- Finger or thumb of a small toy robot; one shape for both.
- It pivots on a fixed round bar of 3.2 mm. Datum: the bar's axis.
- Along the bar, the tightest place is 3.8 mm wide, between two posts.
- The hand's flat side lies 4.1 mm from the axis, and the pivot end must turn past it.
- It stays at any angle by friction while a 3 g brick hangs at its tip.
- A child from four years snaps it on and off, over and over, without tools.
- It sits on the bar for years and must not go slack.
- Fits can be held to ±0.01 mm.
- 800,000 a year.

The grip must last for years under constant bending, so I choose acetal, which springs well and creeps little. It also slides without squeaking on a hard bar.

The pivot is an open clip, 3.5 mm wide, with a 3.12 mm bore. It pinches the 3.2 mm bar by 0.08 mm at two lips and a pad. A round hollow behind each lip makes the jaw a tapered spring, which spreads the bending. The mouth is 2.9 mm wide, so the jaws open by 0.3 mm as the clip goes on. The clip's corners lie 4.02 mm from the axis and pass the hand.

The finger is a 3.2 mm rod that ends 12.5 mm from the axis, with a rounded tip. The brick asks 0.003 x 9.81 x 12.5 = 0.4 N mm. I expect slip at about 3.5, still to be tested. The piece is moulded with its gate on the clip's back, so no weld line falls in a jaw.

The part in FreeCAD (millimetres):

```python
"""Digit."""

import math
import FreeCAD as App
import Part
from FreeCAD import Vector

EDGE = 0.15
PIT = 2.2
PINCH = 0.08  # by which the bar is larger than the clip's bore: 0.06 to 0.10 as moulded
BAR = 3.2
CLIP_THICK, CLIP_WIDE, CLIP_BACK, CLIP_TIP = 3.5, 6.3, 3.1, 2.6
CLIP_MOUTH, CLIP_FLARE, CLIP_LAND = 2.9, 3.5, 0.3
RELIEF_AT, RELIEF_LONG, RELIEF_WIDE, RELIEF_TURN = (0.7, 1.25), 2.5, 1.9, -25  # a round hollow behind each lip makes the jaw a tapered spring
CLIP_CORNER = 0.6
CLIP_NOSE = 0.5
CLIP_GATE = 2.4  # from the bar to the gate, on the clip's back
ROD, ROD_REACH, ROD_END = 3.2, 12.5, 0.6


def make_digit():
    """Finger or thumb: a clip round the z axis, open toward -x, and a rod along +x. Two lips and a pad touch the bar."""
    bore, side = (BAR - PINCH) / 2, CLIP_WIDE / 2
    throat = math.sqrt(bore**2 - (CLIP_MOUTH / 2) ** 2)
    low = -CLIP_THICK / 2

    back = [(CLIP_BACK, side - CLIP_CORNER), (CLIP_BACK - CLIP_CORNER, side), (CLIP_NOSE, side)]
    tip = [(-CLIP_TIP, CLIP_FLARE / 2 + CLIP_NOSE), (-CLIP_TIP, CLIP_FLARE / 2), (-throat - CLIP_LAND, CLIP_MOUTH / 2), (0, CLIP_MOUTH / 2)]
    back = [(x, -y) for x, y in reversed(back)] + back
    tip = tip + [(x, -y) for x, y in reversed(tip)]

    # each jaw's arc leaves the side along -x and ends at the tip
    run, drop = CLIP_NOSE + CLIP_TIP, side - CLIP_FLARE / 2 - CLIP_NOSE
    radius = (run**2 + drop**2) / (2 * drop)
    half = math.atan2(drop, run)
    mid_x, mid_y = CLIP_NOSE - radius * math.sin(half), side - radius * (1 - math.cos(half))

    back = [Vector(x, y, low) for x, y in back]
    tip = [Vector(x, y, low) for x, y in tip]
    edges = Part.makePolygon(back).Edges
    edges.append(Part.Arc(back[-1], Vector(mid_x, mid_y, low), tip[0]).toShape())
    edges += Part.makePolygon(tip).Edges
    edges.append(Part.Arc(tip[-1], Vector(mid_x, -mid_y, low), back[0]).toShape())
    part = Part.Face(Part.Wire(edges)).extrude(Vector(0, 0, CLIP_THICK))
    part = part.makeChamfer(EDGE, [e for e in part.Edges if abs(e.CenterOfMass.z) > CLIP_THICK / 2 - 0.01])

    start = CLIP_BACK - CLIP_CORNER
    rod = Part.makeCylinder(ROD / 2, ROD_REACH - start, Vector(start, 0, 0), Vector(1, 0, 0))
    rod.rotate(Vector(0, 0, 0), Vector(1, 0, 0), -90)  # the seam goes to the side, clear of the clip's chamfers
    rod = rod.makeFillet(ROD_END, [e for e in rod.Edges if e.CenterOfMass.x > ROD_REACH - 0.01])
    part = part.fuse(rod).removeSplitter()

    r, h = RELIEF_WIDE / 2, (RELIEF_LONG - RELIEF_WIDE) / 2
    slot = Part.Wire([
        Part.LineSegment(Vector(-h, -r, 0), Vector(h, -r, 0)).toShape(),
        Part.Arc(Vector(h, -r, 0), Vector(h + r, 0, 0), Vector(h, r, 0)).toShape(),
        Part.LineSegment(Vector(h, r, 0), Vector(-h, r, 0)).toShape(),
        Part.Arc(Vector(-h, r, 0), Vector(-h - r, 0, 0), Vector(-h, -r, 0)).toShape(),
    ])
    for jaw in (1, -1):
        relief = Part.Face(slot).extrude(Vector(0, 0, 2 * CLIP_THICK))
        relief.rotate(Vector(0, 0, 0), Vector(0, 0, 1), jaw * RELIEF_TURN)
        relief.translate(Vector(RELIEF_AT[0], jaw * RELIEF_AT[1], -CLIP_THICK))
        part = part.cut(relief)
    part = part.cut(Part.makeCylinder(bore, 2 * CLIP_THICK, Vector(0, 0, -CLIP_THICK)))

    gate = Part.makeBox(PIT, PIT / 2, 2 * EDGE, Vector(CLIP_GATE - PIT / 2, -PIT / 4, CLIP_THICK / 2 - EDGE))
    return part.cut(gate).removeSplitter()  # the gate's recess


result = make_digit()
Part.show(result)
```
